A thigh cuff on a knee exoskeleton needs an arm that reaches round the front of the leg, adjusts for width and holds one end of the strap. In the cuff's cross-section, x runs toward the wearer from the muscle's axis plane and y forward from the knee axis.

- It slides in a sheath open from y = 53.7 to 67 and 48.6 mm wide, with its mouth at x = 97. Bolt heads fill the sheath up to x = 29.
- Adjustment: 15 mm each way, clamped by hand with an M5 knob from the front. At mid travel the knob is at x = 52, 10 mm off the sheath's centre, toward the hip.
- At mid travel the thigh is 136 to 150 mm across, centred near x = 105, y = −25. Allow 3 mm of padding.
- Strap: 38 mm webbing. It pulls with 253 N, obliquely rearward and toward the inner side of the leg. On the lower cuff the thigh instead presses forward with 403 N near x = 102.
- Twenty a year, worn against clothing.

Bending at the sheath's mouth decides this part. The strap's bar lies about 45 mm beyond the mouth, or 60 mm with the arm slid out, and the pull then bends the arm with 9.6 N m.

I print a closed box in PA12, 48 mm wide and 13 mm deep, with 1.2 mm skins, two inner webs and 2.6 mm side walls where it slides. Its section modulus is about 730 mm³, so simple bending gives 9,600 / 730 = 13 MPa. The place where the mouth bears and the corners at the strap slot see more and need watching.

The straight part fits the sheath with 0.3 mm of play. Beyond it, the inner face follows a 72 mm radius and the box tapers to a 9 mm round bar, with a 40 mm wide slot for the webbing.

A 13 mm boss holds a captive M5 nut behind 4.3 mm of material. The heel starts at x = 45, so it stays 1 mm off the bolt heads when pushed in. It is open, and with a 4 mm hole near the bar it lets the powder out.

The part in OpenSCAD (millimetres):

```openscad
// Front shell. x and y are the brief's; z runs down the limb from the sheath's centre.

$fn = 96;
eps = 0.01;

SMALL_POWDER_HOLE_D = 4;
BEAM_BACK = -23;
BOND = 0.1;
SLOT_L = 40;
SLOT_W = 3.5;
BAR_D = 9;
CUFF_W = 48;
// the shell is a box with two inner webs
SKIN = 1.2;
WEB_T = 0.9;
WEB_AT = 9;
PLATE_X = -BEAM_BACK;
ARM_Y = 67;
SHELL_T = 13;
SHELL_FROM = 45;
SHELL_CREST = 112;
SHELL_R = 72;
SHELL_BACK_R = 40;
SHELL_END = 67;
SHELL_RAIL_W = 2.6;
SHELL_HOLE_AT = [127, 58];
KNOB_X = 52;
KNOB_Z = -10;
NUT_BOSS_D = 13;
NUT_WEB = 4.3;
NUT_POCKET = 8.3;
SHELL_CENTRE = [SHELL_CREST, ARM_Y - SHELL_T - SHELL_R];
CLEAR = [[2.5, 2.9], [3, 3.4], [4, 4.5], [5, 5.5]];
KNOB_THREAD = 5;
KNOB_STUD = 16;
M5_NUT_H = 4.7;

function polar(radius, angle, centre = [0, 0]) =
    [centre[0] + radius * cos(angle), centre[1] + radius * sin(angle)];

SHELL_BAR_AT = polar(SHELL_R + BAR_D / 2 + BOND, SHELL_END, SHELL_CENTRE);

// Direction of the line that leaves circle a and meets circle b. A circle is [x, y, r]; r < 0 is passed clockwise.
function heading(a, b) =
    atan2(b[1] - a[1], b[0] - a[0])
    - asin((b[2] - a[2]) / norm([b[0] - a[0], b[1] - a[1]]));

function touch(circle, way) = polar(circle[2], way - 90, circle);

function wrap(angle) = angle - 360 * floor(angle / 360);

function turn_of(circle, way_in, way_out) =
    circle[2] > 0 ? wrap(way_out - way_in) : -wrap(way_in - way_out);

// The outline of a belt round the circles, with a point at least every degree of its arcs.
function belted(circles) =
    let (n = len(circles),
         ways = [for (k = [0 : n - 1]) heading(circles[k], circles[(k + 1) % n])])
    [for (k = [0 : n - 1])
        let (way_in = ways[(k + n - 1) % n],
             turn = turn_of(circles[k], way_in, ways[k]),
             steps = max(1, ceil(abs(turn))))
        for (i = [0 : steps]) touch(circles[k], way_in + turn * i / steps)];

// Round post along z, centred on z = 0.
module post(place, radius, length) {
    translate(place) cylinder(r = radius, h = length, center = true);
}

// The three hollows of a box, between its side walls and its webs.
module cells(width) {
    side = width / 2 - SKIN;
    outer = WEB_AT + WEB_T / 2;
    inner = WEB_AT - WEB_T / 2;
    for (span = [[-side, -outer], [-inner, inner], [outer, side]])
        translate([0, 0, span[0]])
            linear_extrude(height = span[1] - span[0]) children();
}

// The room for a band round its bar.
module strap_slot(bar, d = BAR_D) {
    difference() {
        post(bar, d / 2 + SLOT_W, SLOT_L);
        post(bar, d / 2, SLOT_L + 2 * eps);
    }
}

// The shell from the side, or its hollow: straight in the sheath, then tapering round the thigh to its bar.
module shell_outline(heel, skin = 0) {
    polygon(belted([
        [heel + 1, ARM_Y - SHELL_T + skin + 1, 1],
        [SHELL_CENTRE[0], SHELL_CENTRE[1], -SHELL_R - skin],
        [SHELL_BAR_AT[0], SHELL_BAR_AT[1], BAR_D / 2 - skin],
        [SHELL_CREST, ARM_Y - SHELL_BACK_R, SHELL_BACK_R - skin],
        [heel + 1, ARM_Y - skin - 1, 1]
    ]));
}

// They are open at the heel. They spare thicker side walls, which bear in the sheath.
module shell_hollows() {
    difference() {
        cells(CUFF_W) difference() {
            shell_outline(PLATE_X, SKIN);
            translate(SHELL_BAR_AT) circle(r = BAR_D / 2 + SLOT_W + SKIN);
        }
        for (side = [-1, 1])
            translate([0, 0, side * (CUFF_W - SHELL_RAIL_W) / 2 - SHELL_RAIL_W / 2])
                cube([SHELL_CREST, ARM_Y, SHELL_RAIL_W]);
    }
}

module shell() {
    difference() {
        union() {
            difference() {
                linear_extrude(height = CUFF_W, center = true) shell_outline(SHELL_FROM);
                shell_hollows();
                strap_slot(SHELL_BAR_AT);
                post(SHELL_HOLE_AT, SMALL_POWDER_HOLE_D / 2, CUFF_W + 2 * eps);
            }
            // boss with the captive nut's pocket
            translate([KNOB_X, ARM_Y, KNOB_Z]) rotate([90, 0, 0])
                cylinder(d = NUT_BOSS_D, h = NUT_WEB + M5_NUT_H);
        }
        translate([KNOB_X, ARM_Y - NUT_WEB, KNOB_Z]) rotate([90, 0, 0])
            cylinder(r = NUT_POCKET / 2 / cos(30), h = SHELL_T, $fn = 6);
        translate([KNOB_X, ARM_Y, KNOB_Z]) rotate([90, 0, 0])
            cylinder(d = lookup(KNOB_THREAD, CLEAR), h = 2 * KNOB_STUD, center = true);
    }
}

shell();
```
